- Top cover of a walking robot's front trunk. It also holds two ultrasonic sensors ahead of the front corners.
- Datum: x aft, y to the right from the midline. The trunk runs from x = -201 to -132 and is 70 mm wide.
- Cross bars below take M3 screws at x = -193 and -139, y = ±19.
- Each sensor weighs 28 g and hangs from its top face, which measures 20 mm along its view and 28 mm across. The top's centre lies at x = -221, y = ±43, and the sensor looks forward, turned 25 degrees outward.
- An 8 mm plug rises from that centre, with M3 threads 9 mm to each side across the view.
- The sensor leads go back down into the trunk through 11 mm grommets at x = -172.5, y = ±23.
- 5 a year; indoors, with occasional bumps at the front.

The sensors hang ahead of the trunk and to its sides, so something has to reach out to them. Separate brackets would add two pieces and their screws. Here the lid itself grows two ears, all in one flat 2 mm sheet of 5052, laser cut and painted.

Each ear is 28 mm wide, as wide as its sensor, and turned 25 degrees with it. The cut screw holes set the sensor's direction, so it needs no adjusting. The ear ends 7 mm ahead of the plug's centre.

A 9 mm hole passes the 8 mm plug, with a 3.4 mm screw hole on each side. The main panel is 70 mm wide and runs from x = -210 to the trunk's rear edge. All outline corners are rounded to 3 mm, because hands meet these edges.

The part in OpenSCAD (millimetres):

```openscad
// Front lid.

$fn = 96;

CLEAR_3 = 3.4;
HIP_X = [-172.5, -22.5, 172.5];
INSIDE = 32;
SIDE_T = 3;
SHEET_T = 2;
OUTSIDE = INSIDE + SIDE_T;
FRONT_X = [-201, -132];
BAR_HOLE_Y = 19;
FRONT_BARS = [-193, -139];
PORT_D = 11;
ROD_X = [-210, 5];
SONAR_AT = [-221, 43];
SONAR_TURN = 25;
SONAR_BOX = [20, 28, 36];
SONAR_SCREW = 9;
CORNER_R = 3;

module bar_holes(bars) {
    for (x = bars, y = [-BAR_HOLE_Y, BAR_HOLE_Y])
        translate([x, y]) circle(d = CLEAR_3);
}

module sonar_ports() {
    for (y = [-23, 23])
        translate([HIP_X[0], y]) circle(d = PORT_D);
}

// On the sensor's top face, with x the way it looks.
module sonar_place(side) {
    translate([SONAR_AT[0], side * SONAR_AT[1]])
        rotate(180 - side * SONAR_TURN)
            children();
}

// Rounds the outer and the inner corners.
module round_corners(r) {
    offset(r = r) offset(delta = -r)
        offset(r = -r) offset(delta = r)
            children();
}

module outline() {
    translate([ROD_X[0], -OUTSIDE])
        square([FRONT_X[1] - ROD_X[0], 2 * OUTSIDE]);
    for (side = [-1, 1])
        sonar_place(side)
            translate([7 - 34, -SONAR_BOX[1] / 2])
                square([34, SONAR_BOX[1]]);
}

module sonar_holes() {
    for (y = [-SONAR_SCREW, SONAR_SCREW])
        translate([0, y]) circle(d = CLEAR_3);
    circle(r = 4.5);
}

module lid() {
    linear_extrude(height = SHEET_T)
        difference() {
            round_corners(CORNER_R) outline();
            for (side = [-1, 1])
                sonar_place(side) sonar_holes();
            bar_holes(FRONT_BARS);
            sonar_ports();
        }
}

lid();
```
